A wheel that runs on a power conductor is driven by a servo, and its shaft must carry torque without letting the wheel's 90 N bend the servo's output. Distances run from the output's face, which has eight M2.5 threads, evenly spaced on a 22 mm circle, and a pilot of 10 mm diameter, 2.3 mm high.

A 10 × 22 × 6 mm ball bearing sits from 17 to 23 mm, followed by a 2 mm spacer ring. The hub, with a 10 mm bore, runs from 25 to 35 mm. It is driven by a 3 × 3 × 8 mm key, and held by an M4 screw and washer. The wheel's mid-plane is at 21 mm. The fixed bearing carrier leaves 27.8 mm of diameter up to 4.4 mm, then 23 mm. Torque reaches 2.4 N m. The shaft works outdoors; fifty a year.

The bearing's middle is 1 mm from the wheel's plane and 20 mm from the servo, so the output feels only a twentieth of the 90 N. The shaft mainly has to run true and pass torque. I turn it in one piece from stainless 303, which machines freely and suits the weather.

A 27 mm flange, 2.5 mm thick, bolts to the output with four M2.5 screws. Its 10 mm recess centres it on the pilot. A 13 mm collar then reaches to the bearing and forms its shoulder. The seat is a close 10 mm, while the rest is 9.98 mm so that bearing and hub slide on.

The shaft ends at 34.5 mm, 0.5 mm inside the hub, so the washer presses on the hub and not on the shaft. The keyseat is 1.8 mm deep. At 2.4 N m the key pushes with 480 N on 5 × 1.8 mm, or 53 MPa. The M4 thread is 9 mm deep.

The model, in CadQuery:

```python
"""Wheel shaft. Flanged to the horn, which is the servo's output, and centred on its pilot.

z runs along the shaft toward the wheel, from the servo's middle plane; the output's face lies at z = 26.
"""

import math
import cadquery as cq

PITCH = {2: 0.4, 2.5: 0.45, 3: 0.5, 4: 0.7, 6: 1}
CLEAR = {2: 2.2, 2.5: 2.7, 3: 3.4, 4: 4.5}
L_HORN = 26
L_HORN_D, L_CIRCLE, L_PILOT = 27, 22, 10
CLAW_Y = 47  # height of the wheel's mid-plane
BEARING_BORE = 10
BEARING_WIDE = 6
BEARING_Z = 43
COLLAR_D = 13
SHAFT_FLANGE = 2.5
HUB_TO = 14
KEY = 3
KEY_LONG = 8
KEY_Z = 55.5
KEY_SEAT = 1.8
SHAFT_END, SHAFT_THREAD = CLAW_Y + HUB_TO - 0.5, 9
SHAFT_SEAT = BEARING_BORE
SHAFT_SLIP = BEARING_BORE - 0.02
LEAD_IN = 0.3


def drilled_depth(d, thread):
    return thread + 3 * PITCH[d]


def tapped_hole(d, top, thread):
    """Blind thread, drilled three pitches deeper, in a core hole that ends in the drill's point."""
    core = d - PITCH[d]
    bottom = top - drilled_depth(d, thread)
    tip = bottom - core / 2 / math.tan(math.radians(59))
    return turned(radii([(0, top), (d, top), (d, top - thread), (core, top - thread), (core, bottom), (0, tip)]))


def turned(profile):
    """A body of revolution about z, from (radius, z) corners."""
    return cq.Workplane("XZ").polyline(profile).close().revolve(360, (0, 0), (0, 1))


BEARING_TOP = BEARING_Z + BEARING_WIDE
FLANGE_TOP = L_HORN + SHAFT_FLANGE
SHAFT_OUTSIDE = [(SHAFT_SLIP - 1, SHAFT_END), (SHAFT_SLIP, SHAFT_END - 0.5), (SHAFT_SLIP, BEARING_TOP + 0.5), (SHAFT_SEAT, BEARING_TOP), (SHAFT_SEAT, BEARING_Z),
                 (COLLAR_D, BEARING_Z), (COLLAR_D, FLANGE_TOP), (L_HORN_D, FLANGE_TOP), (L_HORN_D, L_HORN)]
SHAFT_INSIDE = [(L_PILOT + 2 * LEAD_IN, L_HORN), (L_PILOT, L_HORN + LEAD_IN), (L_PILOT, FLANGE_TOP)]


def radii(outline):
    return [(d / 2, z) for d, z in outline]


shaft = turned(radii([(0, SHAFT_END), *SHAFT_OUTSIDE, *SHAFT_INSIDE, (0, FLANGE_TOP)]))

keyway = (
    cq.Workplane(cq.Plane(origin=(BEARING_BORE / 2 - KEY_SEAT, 0, KEY_Z), xDir=(0, 0, 1), normal=(1, 0, 0)))
    .slot2D(KEY_LONG, KEY)
    .extrude(KEY)
)

flange_holes = (
    cq.Workplane("XY", origin=(0, 0, L_HORN))
    .polarArray(L_CIRCLE / 2, 0, 360, 4)
    .circle(CLEAR[2.5] / 2)
    .extrude(SHAFT_FLANGE)
)

result = shaft.cut(keyway).cut(flange_holes).cut(tapped_hole(4, SHAFT_END, SHAFT_THREAD))
```
